- Carries the front idler wheel of a rubber track and sets the track's tension by sliding on the track frame.
- Datum: idler axle in its working position. The frame's flat top lies 26 mm below it.
- Axle: 25 mm; the wheel with its sleeves is 184 mm long and is clamped between two faces.
- Frame: four M10 threads, 163 and 218 mm behind the axle, 45 mm to each side of the middle.
- Tension screw: M16, on the middle, 36 mm above the frame's top, pushing forward from 280 mm behind the axle.
- Travel: 45 mm back to fit the track, 13 mm forward for wear.
- Load at peak drive in reverse: 8.7 kN rearward and 4 kN down on the axle.
- Room: with its sag, the track passes 89 mm above the frame's top. Its guide lugs, within 40 mm of the middle, pass 65 mm above it.
- Mud and gravel. 60 a year.

Two cheeks, a sliding base and a face for the screw can all be flanges of one 8 mm S235 sheet. It is laser-cut and bent three times with a 10 mm inner radius, so no weld lies in the load path.

The cheeks stand 184 mm apart and have 25.3 mm holes. Beside the base each carries half the load on a section 46 mm high, at about 100 MPa. Two slots of 124 × 11.2 mm each pass two bolts and give the 45 and 13 mm of travel.

The bolts must hold the peak by friction: 4 × 25 kN × 0.12 = 12 kN against 8.7. The rear tab, 100 mm wide, only takes the setting force. If the bolts slipped, it would see 8,700 × 32 / 1,067 = 260 MPa at its bend and begin to yield, so their tightness belongs in the service list.

The model, in build123d:

```python
"""Idler fork."""

import math
from functools import cache
from types import SimpleNamespace
from build123d import *

AXLE_D = 25
IDLER_X = 803
IDLER_Z = 262
FRAME_T = 8
FRAME_IN = 92
FRAME_TOP = 236
PITCH = {3: 0.5, 4: 0.7, 5: 0.8, 6: 1, 8: 1.25, 10: 1.5, 12: 1.75, 16: 2, 20: 2.5, 24: 3}
CUT = Mode.SUBTRACT
WAYS = {"+x": (1, 0, 0), "-x": (-1, 0, 0), "+y": (0, 1, 0), "-y": (0, -1, 0), "+z": (0, 0, 1), "-z": (0, 0, -1)}


def facing(way, x=0, y=0, z=0):
    """A place whose z looks that way. Its x, y are the piece's x, y for "+z"; x, z for "-y"; y, z for "+x"."""
    return Plane(origin=(x, y, z), x_dir=(0, 1, 0) if way[1] == "x" else (1, 0, 0), z_dir=WAYS[way]).location


def rectangle(x0, x1, y0, y1, r=0):
    return [(x0, y0, r), (x1, y0, r), (x1, y1, r), (x0, y1, r)]


def outline(points):
    """A face through corners (x, y), (x, y, radius) or (x, y, -chamfer); a number gives a disc of that diameter."""
    if not isinstance(points, list):
        return Face(Wire.make_circle(points / 2))
    spots, runs = [Vector(*q[:2]) for q in points], []
    for k, (at, corner) in enumerate(zip(spots, points)):
        size = corner[2] if len(corner) > 2 else 0
        back, on = (spots[k - 1] - at).normalized(), (spots[(k + 1) % len(spots)] - at).normalized()
        half = math.radians(back.get_angle(on)) / 2
        leg = size / math.tan(half) if size > 0 else -size
        runs.append((at + back * leg, at + (back + on).normalized() * (size / math.sin(half) - size) if size > 0 else None, at + on * leg))
    edges = []
    for (start, crown, end), following in zip(runs, runs[1:] + runs[:1]):
        if crown is not None:
            edges.append(Edge.make_three_point_arc(start, crown, end))
        elif (end - start).length > 1e-6:
            edges.append(Edge.make_line(start, end))
        if (following[0] - end).length > 1e-6:
            edges.append(Edge.make_line(end, following[0]))
    face = Face(Wire(edges))
    return face if face.normal_at().Z > 0 else -face


def slab(points, low, high, place=Pos(), edge=0):
    """An outline extruded from low to high along the place's z; edge rounds the rim at high."""
    solid = Solid.extrude(Pos(0, 0, low) * outline(points), (0, 0, high - low))
    return place * (solid.fillet(edge, solid.edges().group_by(Axis.Z)[-1 if high > low else 0]) if edge else solid)


def prism(points, low, high, places=Pos(), mode=Mode.ADD, edge=0):
    solid = slab(points, low, high, edge=edge)
    add([place * solid for place in (places if isinstance(places, list) else [places])], mode=mode)


def half_section(profile):
    return outline([(q[0] / 2, *q[1:]) for q in profile])


def round_body(profile, place=Pos()):
    """A profile of corners (diameter, z) revolved about the place's z."""
    return place * Solid.revolve(Rot(90, 0, 0) * half_section(profile), 360, Axis.Z)


def note(p, kind, **sizes):
    p.features = getattr(p, "features", []) + [SimpleNamespace(kind=kind, **sizes)]


def drill(p, places, d, depth, blind=False, tap=0, ream=False, sink=0, above=0, point=0.182):
    """Holes down from each place. tap: the thread's depth; sink: a countersink's diameter; above: how far a rough face may stand over the place; point: the cone's height, in diameters."""
    core = round(d - PITCH[d], 1) if tap else d
    steps = [(0, above), (max(d, sink), above)] + ([(sink, 0)] if sink and above else []) + ([(d, (d - sink) / 2)] if sink else [])
    steps += [(d, -tap), (core, -tap), (core, -depth)] if tap and blind else [(d, -depth)]
    bit = round_body(steps + [(0, -depth - core * point * blind)])
    add([place * bit for place in places], mode=CUT)
    for place in places:
        note(p, "hole", place=place, d=d, core=core, depth=depth, blind=blind, tap=tap, ream=ream, sink=sink, above=above)


def sheet(p, t, points, place=Pos()):
    """The panel of a sheet that stays flat; the metal lies from z = 0 to t of the place."""
    prism(points, 0, t, place)
    p.panels = [SimpleNamespace(t=t, points=points, place=place, parent=None)]
    return p.panels[0]


def fold(p, parent, a, b, angle, points=0, radius=0):
    """A flange on the edge a to b, which has it on its left. points: its flat length, its outline (x from a along the bend), or a function of its place that gives this."""
    t, width = parent.t, math.dist(a, b)
    radius = radius or t
    edge = Pos(*a) * Rot(0, 0, math.degrees(math.atan2(b[1] - a[1], b[0] - a[0])))
    axis = t + radius if angle > 0 else -radius
    root = Face(Wire.make_polygon([(0, 0, 0), (width, 0, 0), (width, 0, t), (0, 0, t)]))
    add(parent.place * edge * Solid.revolve(root, abs(angle), Axis((0, 0, axis), (math.copysign(1, angle), 0, 0))))
    place = parent.place * edge * Pos(0, 0, axis) * Rot(angle, 0, 0) * Pos(0, 0, -axis)
    points = points(place) if callable(points) else points if isinstance(points, list) or not points else rectangle(0, width, 0, points)
    if points:
        prism(points, 0, t, place)
    p.panels.append(SimpleNamespace(t=t, points=points, place=place, parent=parent, edge=edge, width=width, angle=angle, radius=radius))
    return p.panels[-1]


def seen_from(place, points):
    """Corners (x, y, z, radius) of the piece in a panel's own x and y."""
    return [(*tuple((place.inverse() * Pos(*q[:3])).position)[:2], *q[3:]) for q in points]


def finished(p):
    """The builder's part, with the record of its features."""
    part = p.part
    part.record = Record(getattr(p, "features", []), getattr(p, "panels", None), getattr(p, "profile", None))
    return part


class Record:
    """Features, sheet panels and turned profile of a piece; all its copies share one."""

    def __init__(self, features, panels, profile):
        self.features, self.panels, self.profile = features, panels, profile

    def __deepcopy__(self, memo):
        return self


FORK_X = (545, 708)
FORK_BACK, FORK_ON = 45, 13  # the idler's travel: back to lever the track on, and forward as it wears
FORK_BOLT_X, FORK_BOLT_Y = (585, 640), (-45, 45)


@cache
def make_idler_fork():
    """Slides on the frame's top; the tension screw pushes its back tab, four bolts lock it.
    z = 0 is the frame's top and x looks forward; the axle in its working position lies at x = 803, z = 26."""
    (rear, front), radius = FORK_X, 10
    half, z = FRAME_IN - radius, FRAME_T + radius
    axle = IDLER_Z - FRAME_TOP
    with BuildPart() as p:
        web = sheet(p, FRAME_T, [(rear, -half), (front, -half), (front, half), (rear, half), (rear, 50), (rear - 4, 50), (rear - 4, -50), (rear, -50)])
        for y, a, b in ((FRAME_IN, (rear, half), (front, half)), (-FRAME_IN, (front, -half), (rear, -half))):
            cheek = [(rear, y, z), (front + 14, y, z, 6), (front + 40, y, axle - 25, 20), (IDLER_X + 27, y, axle - 25, 25), (IDLER_X + 27, y, axle + 27, 25), (front, y, 64, 60), (rear, y, 64, 8)]
            fold(p, web, a, b, 90, lambda place: seen_from(place, cheek), radius)
            drill(p, [facing("+y" if y < 0 else "-y", IDLER_X, y, axle)], AXLE_D + 0.3, FRAME_T)
        fold(p, web, (rear - 4, -50), (rear - 4, 50), 90, [(0, 0), (100, 0), (100, 42, 8), (0, 42, 8)], radius)
        prism(rectangle(FORK_BOLT_X[0] - FORK_ON - 5.5, FORK_BOLT_X[1] + FORK_BACK + 5.5, -5.6, 5.6, 5.5), 0, FRAME_T, [Pos(0, y) for y in FORK_BOLT_Y], CUT)
    return finished(p)


result = make_idler_fork()
```
